To end a fold at an angle set by hand, from 0 to 120°, a ring that turns clockwise with the machine's apron must bring a leading edge over an inductive sensor. It sits on a 79.9 mm spigot between a 125 mm hub and a flange of 92 mm, 12.1 mm apart; the sensor, 12 mm wide with a range of 2 mm, faces the axis from 71.5 mm away, centred 6 mm from the hub. Two levers with M6 studs 16 mm long must lock the ring to hub and flange, and a pointer held by an M4 screw 57 mm from the axis must stand 97° anticlockwise from the leading edge; the shop needs 60 rings a year.

The sensor must see one edge and nothing else. The ring is therefore a disc of 126 mm with a single lobe that reaches out to 70.5 mm at its corners, while the rest stays 8.5 mm away from the sensor. The lobe spans 10°, about 12 mm, as wide as the sensor. Its top is flat, though, so its middle passes the sensor at 71.5 - 70.5 x cos 5° = 1.3 mm, while the corners clear it by 1 mm. A sensor with a range of 2 mm is sure to switch only up to 0.81 x 2 = 1.6 mm: with corners at 70 mm the middle would pass at 1.8 mm, and the fold might run past its angle.

C45 is magnetic, as the sensor likes it, and holds small threads well. The outline is laser-cut from thicker plate; faces, bore and threads are then milled, and the ring is blackened.

It is 12 mm thick in a gap of 12.1 mm and has an 80 mm bore, so it turns freely by hand. The M6 threads go right through, 55 mm from the axis and thus outside the flange. A lever's stud comes out at the back, pushes on the hub and presses the ring against the flange. The pointer's M4 thread lies 97° from the lobe's leading corner.

The model, in CadQuery:

```python
"""Angle ring."""

from math import cos, radians, sin
import cadquery as cq

ORIGIN = (0, 0, 0)
DIAL_D = 126
RING_T = 12
RING_BORE = 80
LOBE_R = 70.5  # at the corners; the middle of the flat top lies 0.3 lower
LOBE_HALF, LOBE_FOOT, SENSOR_ANGLE = 5, 12, 270  # a sensor switches as the leading corner of its lobe comes over it
LEVER_ANGLES, POINTER_ANGLE, RING_SCREW_R, POINTER_R = (118, 275), 97, 55, 57
SET_ANGLE = 90


def polar(r, angle):
    return (r * cos(radians(angle)), r * sin(radians(angle)))


def round_corners(body, corners, r, thickness):
    """Round the upright edges nearest to two corners."""
    a, b = [cq.selectors.NearestToPointSelector((*c, thickness / 2)) for c in corners]
    return body.edges("|Z").edges(a + b).fillet(r)


def lobed_disc(angle, thickness):
    ramps = [
        polar(DIAL_D / 2 - 2, angle - LOBE_FOOT),
        polar(LOBE_R, angle - LOBE_HALF),
        polar(LOBE_R, angle + LOBE_HALF),
        polar(DIAL_D / 2 - 2, angle + LOBE_FOOT),
    ]
    lobe = cq.Workplane("XY").polyline(ramps).close().extrude(thickness)
    lobe = round_corners(lobe, ramps[1:3], 2, thickness)
    disc = cq.Workplane("XY").circle(DIAL_D / 2).extrude(thickness).union(lobe)
    return round_corners(disc, ramps[::3], 6.5, thickness)


ring = lobed_disc(SENSOR_ANGLE + SET_ANGLE + LOBE_HALF, RING_T)
ring = ring.cut(cq.Workplane("XY").circle(RING_BORE / 2).extrude(RING_T))

# A chamfer of 45 degrees at the mouth of the bore
ring = ring.faces("<Z").edges(cq.selectors.NearestToPointSelector(ORIGIN)).chamfer(1)

screw_holes = (
    cq.Workplane("XY")
    .pushPoints([polar(RING_SCREW_R, a) for a in LEVER_ANGLES])
    .circle(6 / 2)
    .extrude(RING_T)
)
pointer_hole = (
    cq.Workplane("XY")
    .moveTo(*polar(POINTER_R, POINTER_ANGLE))
    .circle(4 / 2)
    .extrude(RING_T)
)

result = ring.cut(screw_holes).cut(pointer_hole)
```
